This piece closes the back of a laboratory cabinet and frames its service opening. Axes: x from the middle, y back from the cabinet's front, z up from the bench.

- Two side frames, centred on x ±415, have rear edges at y 704.5 and undersides at z 41.5, joined by a radius of 31.5. M3 threads face back at z 110, 400 and 700.
- The base plate's underside is at z 41.5 and ends at y 673. Rear feet reach y 658.
- The roof's lower edge is at z 747.
- A side panel goes on over each end last. Its rim covers the back from x ±395 outwards, with the screws into the frames.
- A removable hatch of about 6 kg, 730 wide from z 78 to 740, lies on the outside. It hangs from two upper screws. A fan on it reaches x -335, and its air slots reach z 710; both must stay clear.
- The hatch is opened from outside only, many times.
- Quantity: 150 a year.

One 1.5 mm steel sheet, laser-cut, then folded along its top edge and rolled along its lower edge, follows the frames: 31.5 mm inside the bend, 33 outside. It runs on under the cabinet to y 662, which laps the base plate by 11 mm and stays 4 mm off the feet. At the top it stops 0.5 mm short of the roof.

The opening is 700 x 632 mm with 10 mm corners. That leaves 15 mm of sheet under the hatch's edge all round, 15 mm beside the fan and 15 mm above the air slots.

Nobody can hold a nut behind this sheet, and 1.5 mm is too thin for a lasting M3 thread. Eight 4.25 mm holes, +0.08/-0, therefore take self-clinching nuts: six for the hatch's screws and two, in the upper corners, for the screws that it hangs from. The usual M3 nut has a shank of up to 4.22 mm, which a 4.2 mm hole might not let in. Six plain 3.4 mm holes near the ends fix the cover to the frames.

The strip above the opening is 21.5 mm high and 700 mm long, and with the hatch off only its ends hold it. Flat, it would be too weak. While the screws keep the ends from drawing inward, it would have to stretch as it bends, and 10 N at its middle would move it by about 3 mm. Where they can draw in, as before the sheet is fitted, 10 N would bend it by about 14 mm even with ends that can't turn, and about 20 N could leave it bent.

A flange folded inward along its top edge from x -350 to 350, 8 mm deep over the sheet, makes its section about 17 times as stiff in bending, its lopsided shape allowed for. With ends that can't turn, 10 N then bends it by about 1 mm, and it takes about 50 N to leave its flanged length bent. The flat sheet beside the opening does let them turn. If they turned freely at the frames, 10 N would bend the strip by about 5 mm, and about 20 N could still leave it bent, so the sheet is carried by its sides until the screws hold it.

A slot at each end, 2 mm wide and 4 mm deep, lets the flange fold. Below it only 17.5 mm of flat sheet is left, which less than 20 N at the strip's middle could leave bent if the ends couldn't turn. The flange can't be much deeper, as a cable chain inside the cabinet comes within about 5 mm of it.

The part in build123d (millimetres):

```python
"""Rear cover."""

from build123d import *

BACK = (0, 1, 0)
UP = (0, 0, 1)
BELOW = (Align.CENTER, Align.CENTER, Align.MAX)
CLEAR = {3: 3.4, 4: 4.5, 5: 5.5}
CLINCH = {3: (4.25, 6.3, 1.5), 4: (5.4, 7.9, 2)}  # self-clinching nuts: hole (+0.08/-0), body, height


def grid(us, vs):
    return [(u, v) for u in us for v in vs]


def both(half):
    return (-half, half)


def middle(span):
    return sum(span) / 2


def grown(span, by):
    return (span[0] - by, span[1] + by)


BODY_Y, BODY_Z, BODY_R = (0, 706), (40, 783), 33
SKIN = 1.5
SKIN_X = 421  # the sheets run on under the side panels' rims
STRIP_Z = (737, 747)
REAR_UNDER = 662
FLANGE, FLANGE_R = 8, 1.5  # stiffens the strip above the opening: depth over the sheet, radius inside the bend
RELIEF = (2, 4)  # width and depth of the slot at each end of the flange, which lets it fold
REAR_SCREW_ZS = (110, 400, 700)
HATCH_X, HATCH_Z, HATCH_LAP = both(365), (78, 740), 15  # the hatch's edges, and how far it laps this sheet
HATCH_SCREW_XS, HATCH_SCREW_ZS = grown(HATCH_X, -HATCH_LAP / 2), grown(HATCH_Z, -HATCH_LAP / 2)
HATCH_SCREWS = grid(HATCH_SCREW_XS, [HATCH_SCREW_ZS[0], middle(HATCH_Z)]) + grid([0], HATCH_SCREW_ZS)
HATCH_HOOKS = grid(HATCH_SCREW_XS, HATCH_SCREW_ZS[1:])
FRAME_X = 410
FRAME_T = 10
SKIN_SCREW_X = FRAME_X + FRAME_T / 2


def facing(points, out, frame=Location()):
    """Places at the points whose z axis points along out."""
    return [frame * Plane(origin=p, z_dir=out).location for p in points]


def drilled(points, out, d, depth):
    with Locations(*facing(points, out)):
        Cylinder(d / 2, depth, align=BELOW, mode=Mode.SUBTRACT)


def field(us, vs, r=0, mode=Mode.ADD):
    """A rectangle of the sketch from edge to edge."""
    with Locations((middle(us), middle(vs))):
        RectangleRounded(us[1] - us[0], vs[1] - vs[0], r, mode=mode) if r else Rectangle(us[1] - us[0], vs[1] - vs[0], mode=mode)


def near(shapes, *points):
    return [min(shapes, key=lambda s: (s.center() - Vector(p)).length) for p in points]


def folded(points, t, r):
    """The section of a bent sheet: it lies on the left of a line through the points; r is the inner radius."""
    line = [Vector(p) for p in points]
    normals = [Vector(UP).cross(b - a).normalized() for a, b in zip(line, line[1:])]
    pairs = zip(normals[:1] + normals, normals + normals[-1:])
    inside = [p + (m + n) * (t / (1 + m.dot(n))) for p, (m, n) in zip(line, pairs)]
    with BuildSketch() as section:
        Polygon(*[(p.X, p.Y) for p in line + inside[::-1]], align=None)
        for corners, before, after in zip(zip(line[1:], inside[1:]), normals, normals[1:]):
            outer, inner = corners if before.cross(after).Z > 0 else corners[::-1]
            fillet(near(section.vertices(), outer), r + t)
            fillet(near(section.vertices(), inner), r)
    return section.sketch


def across(x):
    return Plane.YZ.offset(x)


def upright(y):
    """Drawn in x and z, extruded toward the front."""
    return Plane.XZ.offset(-y)


def skin_holes(points, out):
    drilled([(x, y, z) for x in both(SKIN_SCREW_X) for y, z in points], out, CLEAR[3], SKIN)


rear, low, top = BODY_Y[1], BODY_Z[0], STRIP_Z[1] - 0.5
with BuildPart() as cover:
    extrude(across(0) * folded([(REAR_UNDER, low), (rear, low), (rear, top)], SKIN, BODY_R - SKIN), SKIN_X, both=True)
    with BuildSketch(upright(rear)):
        field(grown(HATCH_X, -HATCH_LAP), grown(HATCH_Z, -HATCH_LAP), 10)
        field(grown(HATCH_X, RELIEF[0] - HATCH_LAP), (top - RELIEF[1], top))  # room for the flange's bend and its slots
    extrude(amount=SKIN, mode=Mode.SUBTRACT)
    extrude(across(0) * folded([(rear, top - RELIEF[1]), (rear, top), (rear - FLANGE, top)], SKIN, FLANGE_R), HATCH_X[1] - HATCH_LAP, both=True)
    drilled([(x, rear, z) for x, z in HATCH_SCREWS + HATCH_HOOKS], BACK, CLINCH[3][0], SKIN)
    skin_holes([(rear, z) for z in REAR_SCREW_ZS], BACK)

result = cover.part
```
